On a 249 g drone this piece closes the open underside of the left front arm, stands on the ground and houses an antenna board of 26 x 4 x 0.8 mm; the datum is the arm's hinge axis at the height of its lower rim, with x along the arm. The arm is a channel 8.2 mm wide with 1 mm walls that starts at a 9.2 mm round hinge barrel, which reaches 0.95 mm below the rim, and ends in an 18.2 mm round motor pod at x 81.4; it offers bosses for 1.4 mm screws at x 19 and 62, y -0.6, ending 1.3 mm above the rim, and one M1.6 motor screw, 8 mm long, comes up through this piece at x 78.8, y 4.5 and passes through a 1 mm pod floor, whose underside is 2.6 mm above the rim, into the motor's base. The foot meets the ground 38.9 mm below the rim near x 84, takes 5 N upward in a firm landing at -10 to 40 °C, and must stay within the pod's outline seen from above; we need 100,000 a year.

The antenna rules out metal and carbon fibre. Glass-filled nylon lets the signal through and is stiff and tough enough for landings.

Cover, pod floor and leg are one moulding, so the landing load crosses no joint before it reaches the pod. The leg tapers from 11.4 mm at the top to 7 mm at the foot with 1 mm walls. The taper is also the draft for the core, and the antenna slides in from above. The foot's edge is rounded to 1.4 mm.

A hollow post carries the long motor screw up to the pod's floor, so this screw clamps the leg directly under the motor, where the load arrives. The two small screws only hold the cover strip, and their heads are sunk in wells. Lips 0.8 mm high fit inside the channel's walls and keep the strip in line.

The model, in CadQuery:

```python
"""Left front leg. x runs along the arm from the hinge axis; the arm's lower rim is at z = 37.4, not at 0."""

from math import cos, dist, radians, sin, tan
import cadquery as cq

FRONT_ROTOR = (100, -67.5)
FRONT_SEAT = 41
FRONT_PIVOT = (27.7, -30)
CLEAR = 1.6
WELL = 3.1
BEAM_HALF = 4.1
ARM_WALL = 1.0
POD_D = 18.2
FRONT_RIM = 37.4
FRONT_POD_BOTTOM = 32.5
LEG_TOP, LEG_TOP_D, LEG_FOOT, LEG_FOOT_D, LEG_Z, FOOT_R = (3.1, -0.7), 11.4, (2.3, -2.4), 7, -1.5, 1.4
FRONT_COVER_XS = (19, 62)
FRONT_SCREW_Y = -0.6
FRONT_SCREW_SEAT = 37.6
LEG_SCREW_SEAT = 35
MOTOR_PCD = 10.4
MOTOR_SCREW = 1.6
FRONT_L = dist(FRONT_ROTOR, FRONT_PIVOT)


def post(at, d, z0, z1, draft=0):
    """An upright rod from z0 to z1 that narrows by its draft on the way."""
    length = abs(z1 - z0)
    base, way = cq.Vector(*at, z0), cq.Vector(0, 0, 1 if z1 > z0 else -1)
    if not draft:
        return cq.Solid.makeCylinder(d / 2, length, base, way)
    return cq.Solid.makeCone(d / 2, d / 2 - length * tan(radians(draft)), length, base, way)


def block(x0, x1, y0, y1, z0, z1, draft, r=0):
    """A block drawn from z0 to z1, narrowing by its draft, with corners of radius r."""
    ends = []
    for z, by in ((0, 0), (z1 - z0, abs(z1 - z0) * tan(radians(draft)))):
        end = cq.Sketch().rect(x1 - x0 - 2 * by, y1 - y0 - 2 * by)
        if r:
            end = end.vertices().fillet(r).reset()
        ends.append(end.moved(cq.Location(cq.Vector(0, 0, z))))
    return (
        cq.Workplane("XY", origin=((x0 + x1) / 2, (y0 + y1) / 2, z0))
        .placeSketch(*ends)
        .loft(ruled=True)
    )


def leg(wall=0.0):
    """The front leg's taper; with a wall, the room for the antenna."""
    ends = [
        (LEG_TOP, LEG_TOP_D, FRONT_POD_BOTTOM + 0.3 + wall),
        (LEG_FOOT, LEG_FOOT_D, LEG_Z + 1.5 * wall),
    ]
    wires = [
        cq.Wire.makeCircle(d / 2 - wall, cq.Vector(FRONT_L + x, y, z), cq.Vector(0, 0, 1))
        for (x, y), d, z in ends
    ]
    return cq.Workplane(obj=cq.Solid.makeLoft(wires, True))


def make_left_front_leg():
    cover = (
        leg()
        .edges("<Z")
        .fillet(FOOT_R)
        .union(post((FRONT_L, 0), POD_D, FRONT_RIM, FRONT_POD_BOTTOM, 1))
        .union(block(5, FRONT_L - 7, -BEAM_HALF, BEAM_HALF, FRONT_RIM, FRONT_RIM - ARM_WALL, 20))
        .cut(post((FRONT_L, 0), POD_D - 2 * ARM_WALL, FRONT_RIM + 0.2, FRONT_POD_BOTTOM + ARM_WALL, 1))
        .cut(leg(ARM_WALL))
    )

    # lips that locate it
    lip_x, lip_y = sum(FRONT_COVER_XS) / 2, BEAM_HALF - 1.55
    lips = (
        cq.Workplane("XY", origin=(0, 0, FRONT_RIM))
        .pushPoints([(lip_x, lip_y), (lip_x, -lip_y)])
        .rect(FRONT_COVER_XS[1] - FRONT_COVER_XS[0] - 8, 0.9)
        .extrude(0.8)
    )
    cover = cover.union(lips)

    for x in FRONT_COVER_XS:
        at = (x, FRONT_SCREW_Y)
        cover = (
            cover.union(block(x - 2.4, x + 2.4, FRONT_SCREW_Y - 2.35, FRONT_SCREW_Y + 2.35, FRONT_RIM, FRONT_SCREW_SEAT + 1.1, 1, 1.2))
            .cut(post(at, WELL - 0.2, FRONT_RIM - 2, FRONT_SCREW_SEAT))
            .cut(post(at, CLEAR, FRONT_RIM, FRONT_RIM + 2))
        )

    at = (FRONT_L + MOTOR_PCD / 2 * cos(radians(120)), MOTOR_PCD / 2 * sin(radians(120)))
    shoulder, floor = LEG_SCREW_SEAT + 1.2, FRONT_POD_BOTTOM + 0.5
    web = (
        block(0, 3.2, -2.3, 2.3, shoulder, floor, -1)
        .rotate((0, 0, 0), (0, 0, 1), 120)
        .translate((*at, 0))
    )
    return (
        cover.union(post(at, 5.3, shoulder, floor, -1))
        .union(web)
        .union(post(at, 3.75, shoulder, FRONT_SEAT - ARM_WALL, 1))
        .cut(post(at, 3.5, floor - 1, LEG_SCREW_SEAT, 1))
        .cut(post(at, MOTOR_SCREW + 0.15, floor, FRONT_SEAT))
    )


result = make_left_front_leg()
```
